A welding torch's holder is drawn against one side of a 15 mm thick aluminium bracket leg by two M6 screws, 28 mm apart one above the other; this part lies on the other side, under their heads. About 2 kg of torch and cable hangs on the joint and is jerked at each change of direction, so the screws should be clamped over at least six diameters to keep their tension. From the midpoint between the screws, the leg's flat face reaches 25 mm to each side, 34 mm down and 71 mm up. The place is close to the arc and sees spatter. One is needed per robot, 1,500 a year.

Six diameters of M6 is 36 mm, and the bracket gives 15, so at least 21 mm must be added. The block is 25 mm thick, for 40 mm in all. The longer screws stretch more, and so lose less tension as the surfaces bed in.

It is a plain piece of 6061 flat bar, 48 × 40 mm, with two 6.6 mm holes 28 mm apart. It stays 10 mm above the leg's end and 5 mm inside its sides. Aluminium is strong enough under the heads: 9 kN of preload on the 44 mm² under each head is about 200 MPa, below the alloy's 276 MPa yield. Steel would add nearly three times the weight at the end of the arm.

Sawing and drilling in a jig are the only shaping steps. The block is tumbled to take off the burrs and anodised black.

CAD program (CadQuery, mm):

```python
"""Backing block. The origin is midway between the screws, on the leg's flat face; x runs up the leg, and z away from it to the screws' heads."""

import cadquery as cq

CLEARANCE = {3: 3.4, 4: 4.5, 5: 5.5, 6: 6.6, 8: 9, 10: 11, 12: 13.5, 16: 18}

BLOCK = (48, 40, 25)

result = (
    cq.Workplane("XY")
    .box(*BLOCK, centered=(True, True, False))
    .faces(">Z")
    .workplane(origin=(0, 0, BLOCK[2]))
    .pushPoints([(x, 0) for x in (-14, 14)])
    .hole(CLEARANCE[6])
)
```
